Around the waist of a ball-shaped toy quadcopter runs a glowing band. It is the widest part of the craft, so it meets the wall first: 83 g after a 1 m fall, 0.8 J.

From the floor up: the lower cage has 16 lugs, 31.5 to 32.4 high, which end at radius 76.65 and should centre the band. Its rim tops out at 36.7, outer radius 74.6. The upper cage's first hoop sits at 37.4, flat from radius 74.8 to 75.4. The band must be held between these two faces, and may not reach inside radius 73. A strip of 16 coloured lamps stands at radius 76, from 32.5 to 36.5, with the lamps' faces at 76.7, and should look like one soft light.

Four eyes, 6.2 across, look out on the main axes at height 40.6, with their mouths at radius 77.3. Give each a neat lit surround; the upper cage leaves room for one up to 9 wide outside radius 74.8. The craft must stay within 175 across. 100,000 a year.

The band has to pass light, soften it and take knocks. Translucent polypropylene passes the light and takes the knocks; a clear, brittle plastic would show the lamps and crack. It is injection moulded.

The band alone cannot blur sixteen lamps: they stand 30 mm apart and within 0.1 mm of the wall, so sixteen spots would show, and the arches, with no lamp beneath them, would stay dim. The strip's designer is therefore asked for another strip on the same supply, with the chips of each colour at most 2 mm apart under a continuous milky cover, 4 mm wide and at most 1.8 mm thick. Its chips lie about 2 mm behind the band's face, under 1.3 mm of cover and 0.7 mm of wall. That is as deep as they are apart, so their light runs together.

The rim and the wall leave 2.1 mm for this strip, and just under 2 mm where the band sits 0.15 mm off centre. Its ends should meet midway under one eye, between the arch's legs; a faint joint may show there. The arches get their light from below, through the flange, so they are fainter than the band and fade toward their crowns, 7 mm up. The strip weighs about 4 g, 3 g more than the one with sixteen lamps, which leaves the blow at 0.8 J.

The section is an angle. An upright wall, 0.7 mm thick at a radius of 77.5 mm, covers the lamps. A flange of the same thickness reaches in to 73.4 mm and fills the gap between the two cages, so it is held without screws of its own. The wall's inner face clears the lugs by 0.15 mm. The outer top edge is rounded by 0.9 mm.

At each eye an arch rises from the band, of the same piece, so that light can reach it. Its opening has a 3.2 mm radius against the eye's 3.1 mm, and its outer radius is 4.2 mm. The arches cannot leave a plain two-plate mould, so four small slides form them.

The model, in CadQuery:

```python
"""Light ring."""

import math
import cadquery as cq

DRAFT = 0.6  # degrees, on upright walls
SHUT_OFF = 2  # degrees from upright, on the arches' legs
STATIONS = (0, 90, 180, 270)  # degrees, where the eyes are
RING_R, RING_IN, RING_Z0, RING_Z1, RING_WALL, RING_EDGE = 77.5, 73.4, 31.5, 37.4, 0.7, 0.9
ARCH_IN, ARCH_OUT, ARCH_BACK = 3.2, 4.2, 74.9
EYE_Z = 40.6
RIM_TOP = RING_Z1 - RING_WALL


def lean(height, angle=DRAFT):
    return abs(height) * math.tan(math.radians(angle))


def turned(profile):
    """A body of revolution about an upright axis, from its (radius, height) corners."""
    return cq.Workplane("XZ").polyline(profile).close().revolve(360, (0, 0, 0), (0, 1, 0))


def arch(r, z0, x0, x1):
    """A round-topped doorway along x about an eye's axis; its legs spread down to z0."""
    y = r * math.cos(math.radians(SHUT_OFF))
    z = EYE_Z + r * math.sin(math.radians(SHUT_OFF))
    foot = y + lean(z - z0, SHUT_OFF)
    return (
        cq.Workplane("YZ", origin=(x0, 0, 0))
        .moveTo(y, z)
        .threePointArc((0, EYE_Z + r), (-y, z))
        .lineTo(-foot, z0)
        .lineTo(foot, z0)
        .close()
        .extrude(x1 - x0)
    )


def arch_back():
    """Drafted ring that bounds the arches of the light ring, behind and in front."""
    top, low = EYE_Z + ARCH_OUT + 1, RING_Z1 - RING_WALL + 0.1
    return turned([(ARCH_BACK + 0.1, low), (RING_R - 0.22, low), (RING_R - 0.22 - lean(top - low), top), (ARCH_BACK + 0.1 + lean(top - low), top)])


def make_light_ring():
    tilt, inner = lean(RING_Z1 - RING_Z0), RING_R - RING_WALL
    ring = (
        turned([(inner, RING_Z0), (RING_R, RING_Z0), (RING_R - tilt, RING_Z1), (RING_IN, RING_Z1), (RING_IN, RIM_TOP), (inner - tilt, RIM_TOP)])
        .faces(">Z")
        .edges(cq.selectors.RadiusNthSelector(-1))
        .fillet(RING_EDGE)
    )
    hood = (
        arch(ARCH_OUT, RING_Z0, RING_IN, RING_R + 1)
        .intersect(arch_back().rotate((0, 0, 0), (0, 0, 1), 45))
        .cut(arch(ARCH_IN, RING_Z1, RING_IN, RING_R + 1))
    )
    for angle in STATIONS:
        ring = ring.union(hood.rotate((0, 0, 0), (0, 0, 1), angle))
    return ring


result = make_light_ring()
```
